The roll axis of a small robot is turned by a toothed belt, through a nut on its vertical shaft. This part joins belt and nut. We need 1,000 a year.

Datum: shaft axis at the nut's upper end face, z up, in mm.
- Nut: 36 mm round below z = 0, with four M4 threads on a 30 circle in its end face. The 16 mm shaft slides through.
- Belt: 3GT, 9 wide, its middle at about z = 2, from a 20-tooth pinion. The ratio is 3.4:1.
- Torque: 3.2 N m rated, 6 N m peak, in both directions.
- Below lie fixed screw heads on a 56 circle, up to z = -6.
- The surrounding pocket is 73 across.
- The belt must not run off downwards, and must go on from above.

The ratio fixes 68 teeth, which gives 64.2 mm over the teeth. I turn the pulley from 6061, which keeps the turning mass low, and cut the grooves afterwards.

A 36 mm bore reaches 5 mm down over the nut and centres the pulley there, so the screws only clamp. Four M4 at about 3 kN each, with friction of 0.15 on a 15 mm radius, hold 27 N m against the 6 N m peak; no key is needed.

The only flange is on the lower side: 67 mm across, 1.4 mm beyond the teeth. It keeps the belt from dropping, while the open upper side lets it slip on. The flange ends at z = -5, 1 mm above the fixed screw heads. An 18 mm hole leaves 1 mm around the shaft.

The model, in CadQuery:

```python
"""Spline pulley."""

import math
import cadquery as cq

CLEARANCE = {3: 3.4, 4: 4.5, 5: 5.5, 6: 6.6, 8: 9}
LEAD_IN = 0.5


def polar(r, angle, x=0):
    return x + r * math.cos(math.radians(angle)), r * math.sin(math.radians(angle))


def ring(d, count, first=0, x=0):
    return [polar(d / 2, first + 360 * k / count, x) for k in range(count)]


def pulley_d(teeth):
    """Outside diameter of a 3GT pulley."""
    return teeth * BELT_PITCH / math.pi - 0.76


NUT_HUB = 36
SPLINE_FACE_SPOTS = ring(30, 4)
BELT_PITCH = 3
TOOTH_W = 9
GROOVE_DEPTH, GROOVE_ROOT, GROOVE_TIP, GROOVE_FLANK = 1.14, 0.85, 0.25, 10  # 3GT: depth, root and tip radii, flank angle
WHEEL_TEETH = 68
WHEEL_FLANGE = 67
SPLINE_TEETH_Z = -2.5


def groove_side(teeth):
    """One side of the groove that lies on +x: its bottom, both ends of its flank, and where its tip radius meets the land."""
    r = pulley_d(teeth) / 2
    along, across = cq.Vector(*polar(1, GROOVE_FLANK)), cq.Vector(*polar(1, GROOVE_FLANK + 90))
    low = cq.Vector(r - GROOVE_DEPTH + GROOVE_ROOT, 0) + across * GROOVE_ROOT
    beside = low + across * GROOVE_TIP
    flank = along * (math.sqrt((r - GROOVE_TIP) ** 2 - beside.dot(across) ** 2) - beside.dot(along))
    points = cq.Vector(r - GROOVE_DEPTH, 0), low, low + flank, (beside + flank).normalized() * r
    return [(p.x, p.y) for p in points]


def turn(spot, angle):
    """A point turned about the origin."""
    x, y = spot
    return polar(math.hypot(x, y), angle + math.degrees(math.atan2(y, x)))


def toothed(teeth, z0):
    """A pulley's toothed rim, as a solid disc."""
    r, (bottom, *side) = pulley_d(teeth) / 2, groove_side(teeth)
    tooth = [*((x, -y) for x, y in side[::-1]), bottom, *side]
    rows = [[turn(p, 360 * k / teeth) for p in tooth] for k in range(teeth)]
    outline = cq.Workplane("XY", origin=(0, 0, z0)).moveTo(*rows[0][0])
    for points, following in zip(rows, rows[1:] + rows[:1]):
        outline = (
            outline.radiusArc(points[1], -GROOVE_TIP)
            .lineTo(*points[2])
            .threePointArc(points[3], points[4])
            .lineTo(*points[5])
            .radiusArc(points[6], -GROOVE_TIP)
            .radiusArc(following[0], -r)
        )
    return outline.close().extrude(TOOTH_W)


# Flange with the nut's pocket and its lead-in, then the bore and the screw holes
result = (
    cq.Workplane("XY", origin=(0, 0, -5))
    .circle(WHEEL_FLANGE / 2)
    .extrude(SPLINE_TEETH_Z + 5)
    .union(toothed(WHEEL_TEETH, SPLINE_TEETH_Z))
    .cut(cq.Workplane("XY", origin=(0, 0, -5)).circle(NUT_HUB / 2).extrude(5))
    .faces("<Z")
    .edges(cq.selectors.RadiusNthSelector(0))
    .chamfer(LEAD_IN)
    .faces(">Z")
    .workplane(origin=(0, 0, 0))
    .hole(18)
    .pushPoints(SPLINE_FACE_SPOTS)
    .hole(CLEARANCE[4])
)
```
